This is the upper body of a four-contact contactor, 45 mm wide at most, 300,000 a year. It holds the fixed contacts, guides the moving carrier and shuts in the arcs. x and y are from the centre, z from the rear.

- **Base:** rim 45 x 63 mm at z 32. Hooks at both ends, 6.4 mm wide, reach y 38.2, with catch faces at z 38. They must be releasable with a blade from the end.
- **Carrier:** crossbar 41.2 x 11 mm, top at z 53 when open. Four posts at 10.9 mm pitch have floors 8.5 x 25.4 mm, and everything travels 4.6 mm to the rear.
- **Fixed contacts:** eight, 9.5 x 2 mm, slid in from the ends, undersides at z 58. Tapped collars at y 23, 5.5 mm across, reach down to z 56.5, and their screws to z 52.3. Two 3.12 mm wires lie beside each screw.
- **Cover:** at z 72, with snap arms at x 20, y 13 to 16, their catch faces at z 63.9. Its keys, 4 mm wide, end at y 17.6 and pass on an 80 N wire pull.
- **Coil:** two straps at x ±14.5, 4.6 mm wide with front faces at z 36.8, pass out at both ends. Shrouds 40.8 mm wide cover their terminals up to z 47.

Insulation is for 690 V.

Stiff snaps and live parts ask for glass-filled, flame-retardant polyamide: PA6-GF30 V0. It is injection moulded, parted at the rim, with four slides for ends and sides.

Partitions of 1.5 mm separate the arc chambers, and fins of 1.1 mm, 0.95 mm at the front edge, stand between the terminals. Both side walls are closed, so the cover's catches are inside them.

The fixed contacts slide on ledges under bevelled lips, which sit in the corners that round wires leave free. Behind each key stands a rib of 6 x 2.4 mm. At 80 N its shear stress is about 6 MPa. A 4.2 mm well takes each screw's end.

The chambers reach back into the magnet room, where they stop the crossbar, and the carrier's floors run in shafts 9.1 mm wide. At each end a loop with a ramp in its eye snaps over the base's hook.

The model, in FreeCAD:

```python
"""Contact housing."""

import FreeCAD as App
import Part
from FreeCAD import Vector
from math import radians, tan

WIDTH = 45
HEIGHT = 81
BODY_H = 63
SEAM = 32
STEP = 47
FRONT = 72
WALL = 1.6
DRAFT = 0.5
PLAY = 0.2
END_PLAY = 0.1
HOOK_W = 6.4
HOOK_Y = (36, 37.4)
HOOK_Z = (38, 41)
HOOK_WINDOW_Z = (HOOK_Z[0] - END_PLAY, HOOK_Z[1] + END_PLAY)
COIL_X = 14.5
SHROUD_W = 40.8
SHOULDER_W, SHOULDER_Y, LOOP_W, LOOP_Y, EYE_W, RAMP_Y, RAMP_Z = 18.4, 35.4, 10.2, 38.7, 8, (32.5, 36.3), 44.5
STRAP_Z = 35.2
STRAP_T = 1.6
STRAP_W = 4.6
STRAP_FACE = STRAP_Z + STRAP_T
PITCH, PARTITION, TERMINAL_Y, FIN_Y, FIN_T, FIN_EDGE, LEDGE_Y, LIP_Y = 10.9, 1.5, 23, 34.6, 1.1, 0.95, 32.8, (28, 31.2)
LANES, LANE_W = [PITCH * (i - 1.5) for i in range(4)], PITCH - PARTITION
TERMINAL_W = PITCH - FIN_EDGE  # a stranded wire of 6 mm2 lies on each side of the screw
HOUSING_WALL, CEILING, CHANNEL_Z, CHANNEL_W, SHAFT_W, SHAFT_Z = 1.4, 54.8, 56.2, 6, 9.1, 51.5
CHAMBER_Y = 13
BARRIER_Y = (16.4, 17.6)
KEY_Y = (15.6, 17.6)
WELL_D = 4.2
WELL_Z = 51.8
CONTACT_Z = 58
CONTACT_T = 2
CONTACT_W = 9.5
LIP_Z = CONTACT_Z + CONTACT_T + END_PLAY
POST = (8.5, 11)
CROSSBAR_TOP = 53
ARM_X, ARM_Y, ARM_Z = (19, 20.1), (13.2, 16), (61.8, 63.9)
SNAP_X, SNAP_Z = (ARM_X[1] + END_PLAY, LANES[3] + SHAFT_W / 2), ARM_Z[1] + END_PLAY


def span(size, middle=0):
    return middle - size / 2, middle + size / 2


def shrink(places, loss):
    return places[0] + loss, places[1] - loss


def lean(height):
    """What a drafted face loses over that height."""
    return height * tan(radians(DRAFT))


def wedge(x, y, top_x, top_y, z):
    """A block that spans x and y at its bottom, top_x and top_y at its top."""
    # makeWedge narrows along y, so the axes are turned on by one
    block = Part.makeWedge(
        y[0], min(z), x[0], top_x[0], top_y[0],
        y[1], max(z), x[1], top_x[1], top_y[1],
    )
    return block.rotated(Vector(0, 0, 0), Vector(1, 1, 1), 120)


def pad(x, y, z, r=0, taper=DRAFT):
    """A drafted block that spans x and y at z[0] and narrows toward z[1]."""
    height = abs(z[1] - z[0])
    if not taper:
        block = Part.makeBox(x[1] - x[0], y[1] - y[0], height, Vector(x[0], y[0], min(z)))
        if r:
            upright = [e for e in block.Edges if abs(e.tangentAt(e.FirstParameter).z) > 0.9]
            block = block.makeFillet(r, upright)
        return block

    low, high = (0, lean(height)) if z[0] < z[1] else (lean(height), 0)
    if not r:
        return wedge(shrink(x, low), shrink(y, low), shrink(x, high), shrink(y, high), z)

    # A cross with a quarter of a cone in each corner
    core_x, core_y = shrink(x, r), shrink(y, r)
    cross = wedge(shrink(x, low), core_y, shrink(x, high), core_y, z)
    parts = [wedge(core_x, shrink(y, low), core_x, shrink(y, high), z)]
    for i, j, turn in ((1, 1, 0), (0, 1, 90), (0, 0, 180), (1, 0, 270)):
        centre = Vector(core_x[i], core_y[j], min(z))
        corner = Part.makeCone(r - low, r - high, height, centre, Vector(0, 0, 1), 90)
        parts.append(corner.rotated(centre, Vector(0, 0, 1), turn))
    return cross.multiFuse(parts).removeSplitter()


def boss(x, y, d, z):
    """A drafted round of diameter d at z[0]."""
    height = abs(z[1] - z[0])
    return Part.makeCone(d / 2, d / 2 - lean(height), height, Vector(x, y, z[0]), Vector(0, 0, z[1] - z[0]))


def prism(plane, points, along):
    """A polygon on the plane, drawn through a span of the remaining axis."""
    length = along[1] - along[0]
    if plane == "YZ":
        corners, path = [Vector(along[0], a, b) for a, b in points], Vector(length, 0, 0)
    else:
        corners, path = [Vector(a, along[0], b) for a, b in points], Vector(0, length, 0)
    return Part.Face(Part.makePolygon(corners + corners[:1])).extrude(path)


def barb(plane, root, tip, z, along):
    """A catch with a square face at z[0] and a lead-in that runs out at z[1]."""
    inside = root - (tip - root) / 2
    return prism(
        plane,
        [(inside, z[0]), (tip, z[0]), (tip, z[0] + (z[1] - z[0]) / 5), (root, z[1]), (inside, z[1])],
        along,
    )


end, wing_x, chamber_end = BODY_H / 2, (SHROUD_W / 2 + PLAY, WIDTH / 2), CHAMBER_Y + HOUSING_WALL
ramp, wall_x = [(end - 0.5, STEP), (RAMP_Y[0], STEP), (RAMP_Y[1], RAMP_Z)], TERMINAL_W / 2 - lean(FRONT - LIP_Z)

# Wings beside the shrouds, fins between the terminals
housing = (
    pad(span(WIDTH), span(BODY_H), (SEAM, FRONT))
    .fuse(pad(wing_x, (end - 2, HEIGHT / 2), (SEAM, STEP), r=0.5))
    .fuse(pad(wing_x, (end - 2, FIN_Y + PLAY), (SEAM, FRONT), r=0.5))
    # flat sides keep their wall up to the cover
    .fuse(pad((WIDTH / 2 - 1, WIDTH / 2), span(2 * FIN_Y), (SEAM, FRONT), r=0.3, taper=0))
)
for x in (0, PITCH):
    housing = housing.fuse(pad(span(FIN_T, x), (end - 1.5, FIN_Y), (STEP + 1, FRONT), r=0.3, taper=0))
housing = housing.cut(
    prism("YZ", [(end, STEP + 0.5), (FIN_Y + 1, STEP + 0.5), (FIN_Y + 1, STEP + 9)], span(3 * PITCH))
)

# The loop that snaps on the base's hook, with a ramp in its eye, between two hollow shoulders
housing = (
    housing.fuse(pad(span(SHOULDER_W), (end - 2, SHOULDER_Y), (SEAM, STEP), r=1))
    .fuse(pad(span(LOOP_W), (end - 2, LOOP_Y + 0.1), (SEAM, RAMP_Z), r=1.6))
    .cut(pad((LOOP_W / 2 + 0.1, SHOULDER_W / 2 - 1.1), (end + 0.1, SHOULDER_Y - 1.1), (STEP, SEAM + WALL)))
    .cut(pad(span(EYE_W), (end, HOOK_Y[1] + PLAY), (SEAM, RAMP_Z), r=0.5))
    .cut(pad(span(EYE_W - 2 * PLAY), (end + PLAY, LOOP_Y), (STEP, RAMP_Z), taper=0))
    .fuse(prism("YZ", [*ramp, *[(y, z - HOUSING_WALL) for y, z in ramp[::-1]]], span(EYE_W)))
    .cut(pad(span(HOOK_W + 3 * PLAY), (HOOK_Y[0], HEIGHT), HOOK_WINDOW_Z, taper=0))
)

# Magnet room with a notch for each strap; the arc chambers reach into it and stop the crossbar
housing = (
    housing.cut(pad(span(WIDTH - 2 * HOUSING_WALL), span(BODY_H - 2 * HOUSING_WALL), (SEAM, CEILING), r=0.5))
    .cut(pad(span(STRAP_W + 3 * PLAY, COIL_X), (end - 3, end + 1), (SEAM, STRAP_FACE + 0.1)))
    .fuse(pad(span(WIDTH - HOUSING_WALL), span(2 * chamber_end), (CEILING, SHAFT_Z)))
    .cut(pad(span(2 * SNAP_X[1]), span(POST[1] + 1), (SHAFT_Z, CROSSBAR_TOP), taper=0))
)

for x in LANES[2:]:
    housing = (
        # Arc chamber, over the shaft in which the carrier's floor runs
        housing.cut(pad(span(LANE_W, x), span(2 * BARRIER_Y[1]), (FRONT, CONTACT_Z)))
        .cut(pad(span(SHAFT_W, x), span(2 * CHAMBER_Y), (SHAFT_Z, CONTACT_Z)))
        # The fixed contact slides on ledges until its collar meets a rib, which also backs the cover's key; a well takes the screw
        .fuse(pad(span(PITCH - 0.8, x), (end - 1, LEDGE_Y), (CHANNEL_Z, CONTACT_Z), taper=0))
        .cut(pad(span(TERMINAL_W, x), (BARRIER_Y[0] - PLAY, HEIGHT / 2), (FRONT, CONTACT_Z)))
        .cut(pad(span(CHANNEL_W, x), (chamber_end, HEIGHT / 2), (CONTACT_Z, CHANNEL_Z), taper=0))
        .fuse(pad(span(CHANNEL_W, x), (KEY_Y[1], TERMINAL_Y - CHANNEL_W / 2), (CHANNEL_Z, CONTACT_Z), taper=0))
        .fuse(boss(x, TERMINAL_Y, WELL_D + 2.6, (CEILING, WELL_Z - 1.2)))
        .cut(boss(x, TERMINAL_Y, WELL_D, (CHANNEL_Z, WELL_Z)))
    )
    # Bevelled lips hold it down, in the corners that a round wire leaves free
    for way in (-1, 1):
        housing = housing.fuse(
            barb(
                "XZ",
                x + way * wall_x,
                x + way * (CONTACT_W / 2 - 2 * PLAY),
                (LIP_Z, LIP_Z + 0.9),
                LIP_Y,
            )
        )

# The cover's catch stands inside the closed side wall, over a slot for its core
housing = (
    housing.fuse(pad((SNAP_X[0], SNAP_X[1] + 0.5), ARM_Y, (CONTACT_Z, SNAP_Z), taper=0))
    .fuse(barb("XZ", SNAP_X[1] + END_PLAY, SNAP_X[0], (SNAP_Z, SNAP_Z + 2.5), ARM_Y))
    .cut(pad((SNAP_X[0] - 0.4, SNAP_X[1]), (CHAMBER_Y - 1, ARM_Y[1] + PLAY), (SHAFT_Z, SNAP_Z)))
)

# One quarter, mirrored to both sides
quarter = housing.common(Part.makeBox(WIDTH, HEIGHT, 2 * FRONT)).removeSplitter()
half = quarter.fuse(quarter.mirror(Vector(0, 0, 0), Vector(1, 0, 0))).removeSplitter()
result = half.fuse(half.mirror(Vector(0, 0, 0), Vector(0, 1, 0))).removeSplitter()
Part.show(result)
```
